Until a pump's cartridge seal is locked to the shaft, its spring tries to draw the seal's rotating collar down onto the fixed flange. Two small stops must keep them apart at the right distance, and then get out of the way without being taken off. Design the stop.

The flange's flat top is the datum; it reaches from 21 to 61 mm radius. The collar's underside belongs 2 mm above it. The collar is 28 mm in radius, the sleeve inside it 19.5 mm. For each stop the flange has an M5 thread 46 mm from the axis. Screw heads of 16 mm diameter stand 51 mm from the axis, 45° to either side of it.

The spring presses with about 80 N, shared by both stops. In service the collar turns at 2975 rpm, and chlorinated water may drip here. At two per pump we need 3,000 a year.

A flat tongue that swings about its screw does both jobs. Turned inward it lies under the collar; turned sideways it is parked and can't be lost.

Its thickness is the setting gauge, so it is cut from 2 mm sheet. The flange supports it all along, and the spring's 40 N only squeezes it. A laser cuts the outline and the hole with no tool to pay for, and tumbling takes off the burrs that would falsify the height. The sheet is 316 because of possible drips.

The tongue is 14 mm wide with round ends, and 29 mm long. From the 5.5 mm hole it reaches 22 mm, to 24 mm radius. That puts 4 mm of it under the collar and leaves 4.5 mm to the sleeve.

Parked, its nearest edge is 39 mm from the axis, 11 mm clear of the turning collar. It then lies wholly on the flange and about 8 mm from the nearest screw head.

CAD program (FreeCAD, mm):

```python
"""Setting clip. Swung under the collar, it keeps the cartridge at its working length until the set screws are in; it is parked sideways."""

import FreeCAD as App
import Part
from FreeCAD import Vector

CLEARANCE = {4: 4.5, 5: 5.5, 6: 6.6, 8: 9, 10: 11, 12: 13.5, 20: 22}
SEAL_FLANGE_T = 12
SEAL_COLLAR_Z = 14
CLIP_W = 14
CLIP_REACH = 22
CLIP_T = SEAL_COLLAR_Z - SEAL_FLANGE_T

r = CLIP_W / 2
x_end = CLIP_REACH - r

outline = Part.Wire([
    Part.LineSegment(Vector(0, -r, 0), Vector(x_end, -r, 0)).toShape(),
    Part.Arc(Vector(x_end, -r, 0), Vector(CLIP_REACH, 0, 0), Vector(x_end, r, 0)).toShape(),
    Part.LineSegment(Vector(x_end, r, 0), Vector(0, r, 0)).toShape(),
    Part.Arc(Vector(0, r, 0), Vector(-r, 0, 0), Vector(0, -r, 0)).toShape(),
])
clip = Part.Face(outline).extrude(Vector(0, 0, CLIP_T))
clip = clip.cut(Part.makeCylinder(CLEARANCE[5] / 2, CLIP_T))

result = clip
Part.show(result)
```
